A cover tube, 50 mm outside and closed by a flat cap, stands beside a lifting column. Its top must be tied to a lug on the column by a piece that stays on the tube for good. Tube and cap are mild steel.

Datum: the cap's top face and the tube's axis. The lug has two M10 threads, 38 mm from the axis, one 2 mm below the cap's face and one 18 mm above it. The lug is 12 mm thick and ends 27 mm from the tube's axis; its face lies 4 mm beside the plane through the tube's and the column's axes. Bolts are M10×20. A clamp ring begins 52.5 mm from the tube's axis.

Design for 7.7 kN of vertical pull, in case the lower link slips, and for 1 kN outward. It sits in the open on a fire tanker, within reach of hands. Quantity: 150 a year.

One bolt lies above the tube's end, so a plain strip beside the tube would have little to be welded to. I let the plate hook over the cap as far as the tube's axis. That adds a 25 mm seam on the cap to the 21 mm on the side. The side seam is welded only on the face away from the lug: the lug ends 2 mm short of the tube, and a bead there would hold the plate off it.

It is laser-cut from 8 mm S235, which welds well to the tube. At that thickness it lies centred on the tube and against the lug's face, and 8 + 12 mm suits the bolts' length.

The holes are 11 mm, for some room after welding. A vertical cut through both leaves 23 × 8 = 185 mm², so the full 7.7 kN give 42 MPa in shear. The edge toward the clamp stops 1.5 mm short of it. Measured from the cap's face, the top edge slopes from 29 mm beside the bolts to 13 mm at the tube's axis. Tumbling takes the sharpness off the edges. After welding, the plate is painted together with the tube, against rust.

The part in build123d (millimetres):

```python
"""Upper bracket, drawn flat. x runs out from the column's axis, and the tube's axis lies at x = 130; y is the height, and the cap's top face lies at y = 703."""

from build123d import *

CLEARANCE = {3: 3.4, 4: 4.5, 5: 5.5, 6: 6.6, 8: 9, 10: 11, 12: 13.5}
CLAMP_PAD = 77.5
LUG_BOLT_R = 92
UPPER_BOLT_Z = (701, 721)
LUG_MARGIN = 11
SCREW_R = 130
COVER_D = 50
COVER_TOP = 699
COVER_CAP_T = 4
BRACKET_T = 8
Z = Vector(0, 0, 1)


def plate(thickness, outline, holes=()):
    """A flat piece from its outline, with holes (d, x, y)."""
    with BuildPart() as part:
        with BuildSketch():
            Polygon(*outline, align=None)
            for d, *centre in holes:
                with Locations(tuple(centre)):
                    Circle(d / 2, mode=Mode.SUBTRACT)
        extrude(amount=thickness, dir=Z)
    return part.part


near, far, cap = CLAMP_PAD + 1.5, SCREW_R - COVER_D / 2, COVER_TOP + COVER_CAP_T
low, top = UPPER_BOLT_Z[0] - LUG_MARGIN, UPPER_BOLT_Z[1] + LUG_MARGIN
outline = [(near, low + 6), (far - 6, low - 8), (far, low - 8), (far, cap), (SCREW_R, cap), (SCREW_R, cap + 13), (LUG_BOLT_R + 4, top), (near + 7, top),
    (near, top - 7)]

result = plate(BRACKET_T, outline, [(CLEARANCE[10], LUG_BOLT_R, z) for z in UPPER_BOLT_Z])
```
